The output of a finger-joint reducer needs a ring that drives the next link and runs on the unit's output bearing. Measure from its front face.

- Link: bore 15 mm, four radial M1.2 x 0.25 screws at 90°, 0.9 mm back, entering 1.2 to 1.4 mm.
- Output gear: rim 10.415 ±0.003 mm, 1.8 mm wide, flush with the front face and put in from there. It brings 0.24 N·m.
- Rollers: 36 of 1.0 mm, crossed at 45°, on an 11.7 mm circle 4.2 mm back, running round the outside of this part. Preload 0.001 mm; tilt 0.2 N·m.
- Held outer ring: 15 mm outside, bore 11.8 mm, front face 1.9 mm back.
- A held gear and the shoulder round it have their faces 5.1 mm back.
- An oval toothed tube, 8.78 mm across, turns inside.
- Yearly need: 1,000.

Link, gear and rollers must share one axis, so flange and bearing skirt are one piece of 16MnCr5. It is turned, cross-drilled and tapped, and only its track is case-hardened. Track, gear seat, outside and face are then ground in one holding.

The flange is 1.8 mm wide and leaves a 0.1 mm seam to the held ring. Behind it the skirt, 11.6 mm outside, reaches 5.0 mm back and stops 0.1 mm short of the held gear. Its 9.1 mm bore clears the tube by 0.16 mm and leaves 0.63 mm of wall under the 90° roller groove.

The gear presses into a 10.4 mm seat against a shoulder 0.65 mm wide. Interference of 0.009 to 0.021 mm holds about 0.5 N·m at the loosest. I go no tighter, because only 0.3 mm of steel stands on each side of an M1.2 thread. The threads run through the 2.3 mm wall, so a 1.4 mm screw never touches the gear.

The part in FreeCAD (millimetres):

```python
"""Front collar. The output flange, with the front gear's seat, and a skirt behind it that carries the inner roller track.

z = 0 is the flange's back face, and z rises to the front face at 1.8. TRACK_Z, COLLAR_Z and SKIRT_Z count from
the unit's rear face, 7 mm behind the front face.
"""

from math import cos, radians, sin, sqrt
import FreeCAD as App
import Part
from FreeCAD import Vector

OUTER_D = 15.0
THICKNESS = 7.0
EDGE = 0.1
COLLAR_W = 1.8
SEAM = 0.1
COLLAR_Z = THICKNESS - COLLAR_W
SEAM_EDGE = 0.05
FRONT_SEAT_D = 10.4
SEAT_EDGE = 0.12  # on gear and seat: together, the groove in the front face
WEB_W = 1.9  # from the unit's rear face to the front of the held gear
RELIEF_D = 9.1  # bore of the skirt
MOUNT_D = 1.2
MOUNT_COUNT = 4
MOUNT_MOUTH = 1.45
ROLLER_D = 1.0
TRACK_D = 11.7
TRACK_Z = 2.8
PRELOAD = 0.001  # across each roller; set by the rollers' size grade, once the gears are in
TRACK_ROOT = 0.1
TRACK_HALF = (ROLLER_D - PRELOAD) / sqrt(2)
LAND_GAP = 0.1
SKIRT_D = TRACK_D - LAND_GAP
SKIRT_Z = WEB_W + SEAM


def polar(r, angle):
    return r * cos(angle), r * sin(angle)


def vee(land_r, side, z):
    """Three corners of a roller track in a land, rising along the axis; side 1 is the outer track."""
    mouth = TRACK_HALF - abs(land_r - TRACK_D / 2)
    return [(land_r, z - mouth), (TRACK_D / 2 + side * TRACK_HALF, z), (land_r, z + mouth)]


def outline(*points):
    """Straight edges through (radius, z) points in the XZ plane."""
    return Part.makePolygon([Vector(x, 0, z) for x, z in points]).Edges


COLLAR_MOUNTS = [k * 360 / MOUNT_COUNT for k in range(MOUNT_COUNT)]

r, seat, skirt, bore, end = OUTER_D / 2, FRONT_SEAT_D / 2, SKIRT_D / 2, RELIEF_D / 2, SKIRT_Z - COLLAR_Z
track = vee(skirt, -1, TRACK_Z - COLLAR_Z)

# The track's flanks meet at 90 degrees, rounded at the root
root_r, root_z = track[1]
leg = TRACK_ROOT / sqrt(2)
root_start = (root_r + leg, root_z - leg)
root_mid = (root_r + TRACK_ROOT * (sqrt(2) - 1), root_z)
root_end = (root_r + leg, root_z + leg)
root = Part.Arc(*[Vector(x, 0, z) for x, z in (root_start, root_mid, root_end)]).toShape()

section = Part.Wire([
    *outline((bore + EDGE, end), (skirt - SEAM_EDGE, end), (skirt, end + SEAM_EDGE), track[0], root_start),
    root,
    *outline(root_end, track[2], (skirt, 0),
             (r - SEAM_EDGE, 0), (r, SEAM_EDGE), (r, COLLAR_W - EDGE), (r - EDGE, COLLAR_W),
             (seat + SEAT_EDGE, COLLAR_W), (seat, COLLAR_W - SEAT_EDGE), (seat, 0), (bore, 0), (bore, end + EDGE),
             (bore + EDGE, end)),
])
collar = Part.Face(section).revolve(Vector(0, 0, 0), Vector(0, 0, 1), 360)

for a in COLLAR_MOUNTS:
    mouth = Vector(*polar(r, radians(a)), COLLAR_W / 2)
    inward = Vector(*polar(-1, radians(a)), 0)
    hole = Part.makeCylinder(MOUNT_D / 2, r - seat + EDGE, mouth, inward)
    countersink = Part.makeCone(MOUNT_MOUTH / 2, 0, MOUNT_MOUTH / 2, mouth, inward)
    collar = collar.cut(hole.fuse(countersink))

result = collar
Part.show(result)
```
